Where an energy chain ends, its cables have to be held so that no movement reaches their connections.
- Three sheathed cables run side by side: one of 7.5 mm and two of 4.5 mm.
- They lie on the flat floor of the chain's end bracket. Two M3 screws go down through it, 7 mm apart in line with the cables, on the chain's centre line.
- Room: 14.5 mm either side of that line and 12 mm above the floor, screw heads included.
- The cables arrive with plugs already moulded on, so they can't be threaded through a hole.
- The sheaths must be gripped without being crushed, however hard the screws are tightened.
- Needed: 600 a year, two on each machine.

Plugs on the cables rule out closed holes, so the clamp is a saddle that comes down over them. It is a block of nylon strip, 14 × 28 × 9 mm, with two rebates and two holes milled in one set-up. At 600 a year that avoids a mould.

The screws are in line on the centre, so a 6 mm rib holds them and parts the cables: both thin ones on one side, the thick one on the other. Each rebate is 0.5 mm shallower than its cable, 4 and 7 mm, and 0.3 mm wider than the cables in it. The rib and the outer legs meet the floor when the screws are tight, so the rebates set the squeeze and not the fitter's hand. Above the thick cable 2 mm of nylon is left.

CAD program (FreeCAD, mm):

```python
"""Cable clamp. A saddle that grips the sheaths: the two signal cables on one side of its screws, the motor cable on the other."""

import FreeCAD as App
import Part
from FreeCAD import Vector

CLEARANCE = {3: 3.4, 4: 4.5, 5: 5.5, 6: 6.6}
MOTOR_CABLE = 7.5
SIGNAL_CABLE = 4.5
CLAMP = (14, 28, 9)
CLAMP_HOLES = [-3.5, 3.5]
CLAMP_RIB, CLAMP_PLAY, CLAMP_SQUEEZE = 6, 0.3, 0.5
CLAMP_REBATES = [(way * CLAMP_RIB / 2, way * (CLAMP_RIB / 2 + count * d + CLAMP_PLAY), d - CLAMP_SQUEEZE) for way, count, d in ((-1, 2, SIGNAL_CABLE), (1, 1, MOTOR_CABLE))]


def hole(shape, top, d, depth):
    return shape.cut(Part.makeCylinder(d / 2, depth, top, Vector(0, 0, -1)))


def mill_away(shape, xs, ys, zs):
    """Takes out all that lies between these pairs of coordinates."""
    corner = Vector(min(xs), min(ys), min(zs))
    return shape.cut(Part.makeBox(*(abs(b - a) for a, b in (xs, ys, zs)), corner))


clamp = Part.makeBox(*CLAMP, Vector(-CLAMP[0] / 2, -CLAMP[1] / 2, 0))
for inner, outer, depth in CLAMP_REBATES:
    clamp = mill_away(clamp, (-CLAMP[0], CLAMP[0]), (inner, outer), (0, depth))
for x in CLAMP_HOLES:
    clamp = hole(clamp, Vector(x, 0, CLAMP[2]), CLEARANCE[3], CLAMP[2])

result = clamp
Part.show(result)
```
